- Behind a latch's pan: steadies the spindle's tip, stops its arm and guides a locking bar.
- Datum: spindle axis; levels below the pan's front face.
- Pan floor: back at 20 mm, painted, with 4.2 mm holes 30 mm either side, 37 mm below the axis. No welding.
- Spindle tip: 6.75 mm, 64 to 68 mm deep, pushing 245 N sideways, away from the door frame.
- Arm: lugs with flat edges 22.9 mm from the axis, working between 38 and 56 mm deep. They need a flat stop below the axis at both ends of a 90 degree turn.
- Locking disc: radius 22 mm, 21 to 25 mm deep.
- Bar: 12 x 3 mm, sliding 10 mm along the centre line against the pan's back; 440 N sideways at 18 mm from the axis.
- Depth limit 78 mm.
- 50,000 a year.

One bent plate can do all three jobs, so this is 3 mm S235 from a progressive die, zinc plated and held by two solid rivets through the painted floor.

The upright's inner face stands 23 mm from the axis. It stays flat and stops both lugs, and it clears the disc by 1 mm. At the bottom a leg returns under the spindle, 65 to 68 mm deep, with a 7 mm hole for the tip.

The tip's push bends the upright most at the feet: 245 N x 45 mm over 64 mm of width gives about 115 MPa. So the plate is 76 mm wide there and narrows to 48 mm lower down.

Between the feet a 12.4 mm channel guides the bar and takes its side load. A keeper tab in the channel is bent 3.6 mm below the pan and holds the bar up with 0.6 mm of play. Slits 3 mm wide part the tab from the feet, so each can bend to its own level.

The part in CadQuery (millimetres):

```python
"""Bracket."""

import cadquery as cq

PAN_DEPTH = 20
RIVET_HOLE = 4.2
RIVET_X = 30
RIVET_Y = -37
THREAD_END = -64
TIP_Z = -68
PLATE_T = 3
BEND_R = 3
UPRIGHT_Y = -23  # its inner face, which stops the arm's two lugs
UPRIGHT_W = 48
FOOT_W = 76
FOOT_END = -44
LEG_Z = THREAD_END - 1
LEG_END_R = 10
TIP_HOLE = 7  # the spindle's second bearing, which takes the arm's moment
SLIDE_W = 12
SLIDE_PLAY = 0.4
SLIDE_DROP = 0.3  # its play under the pan, and again over the keeper tab
CHANNEL_W = SLIDE_W + SLIDE_PLAY
KEEPER_W = CHANNEL_W - 2 * PLATE_T
KEEPER_Z = -PAN_DEPTH - PLATE_T - 2 * SLIDE_DROP
RELIEF_Z = KEEPER_Z - BEND_R - 2 * PLATE_T  # where the slits beside the keeper tab end
SLIT_R = 1.4
WAIST = [(UPRIGHT_W / 2, -58, 5), (FOOT_W / 2, -35, 5)]  # corners of the upright: x, z, radius
LEG = [(UPRIGHT_W / 2, -16, 5), (0, 16, LEG_END_R)]  # corners of the return leg: x, y, radius
FACE = -TIP_Z  # the pan's front face above the leg's underside
RIVETS = [(-RIVET_X, RIVET_Y), (RIVET_X, RIVET_Y)]


def both_sides(corners):
    """The whole outline from its right half, as corners (x, y, radius)."""
    return corners + [(-x, y, r) for x, y, r in reversed(corners) if x]


def outline(corners):
    """A sketch from corners (x, y, radius)."""
    points = [c[:2] for c in corners]
    sketch = cq.Sketch().polygon(points + points[:1])
    for x, y, r in corners:
        if r:
            sketch = sketch.reset().vertices(cq.selectors.NearestToPointSelector((x, y, 0))).fillet(r)
    return sketch.reset()


def foot_corners(root):
    """Keeper tab and foot in plan, slit apart as far as root."""
    return [(KEEPER_W / 2, FOOT_END, SLIT_R), (KEEPER_W / 2, root, 0), (CHANNEL_W / 2, root, 0), (CHANNEL_W / 2, FOOT_END, SLIT_R), (FOOT_W / 2, FOOT_END, 4)]


def bracket_section(level):
    """A foot at that level, the upright and the return leg, seen along x."""
    t, r, outer = PLATE_T, BEND_R, UPRIGHT_Y - PLATE_T
    return outline([(FOOT_END, level, 0), (FOOT_END, level - t, 0), (outer, level - t, r), (outer, LEG_Z - t, r + t), (2 * LEG_END_R, LEG_Z - t, 0),
                    (2 * LEG_END_R, LEG_Z, 0), (UPRIGHT_Y, LEG_Z, r), (UPRIGHT_Y, level, r + t)])


# the upright narrows toward the leg; the channel between the feet guides the slide bar
front = (
    cq.Workplane("XZ")
    .placeSketch(outline(both_sides([(UPRIGHT_W / 2, TIP_Z, 0)] + WAIST + [(FOOT_W / 2, 0, 0), (CHANNEL_W / 2, 0, 0), (CHANNEL_W / 2, RELIEF_Z, SLIT_R), (KEEPER_W / 2, RELIEF_Z, SLIT_R), (KEEPER_W / 2, RELIEF_Z + PLATE_T, 0)])))
    .extrude(FOOT_W, both=True)
)

# the keeper tab, bent lower than the feet, holds the bar against the pan
keeper = cq.Workplane("YZ").placeSketch(bracket_section(KEEPER_Z)).extrude(KEEPER_W / 2, both=True)

plan = (
    cq.Workplane("XY", origin=(0, 0, TIP_Z))
    .placeSketch(
        outline(both_sides(foot_corners(UPRIGHT_Y - PLATE_T - BEND_R) + [(FOOT_W / 2, UPRIGHT_Y, 0), (UPRIGHT_W / 2, UPRIGHT_Y, 0)] + LEG))
        .circle(TIP_HOLE / 2, mode="s")
        .reset()
        .push(RIVETS)
        .circle(RIVET_HOLE / 2, mode="s")
        .reset()
    )
    .extrude(FACE)
)

result = (
    cq.Workplane("YZ")
    .placeSketch(bracket_section(-PAN_DEPTH))
    .extrude(FOOT_W / 2, both=True)
    .intersect(front)
    .union(keeper)
    .intersect(plan)
)
```
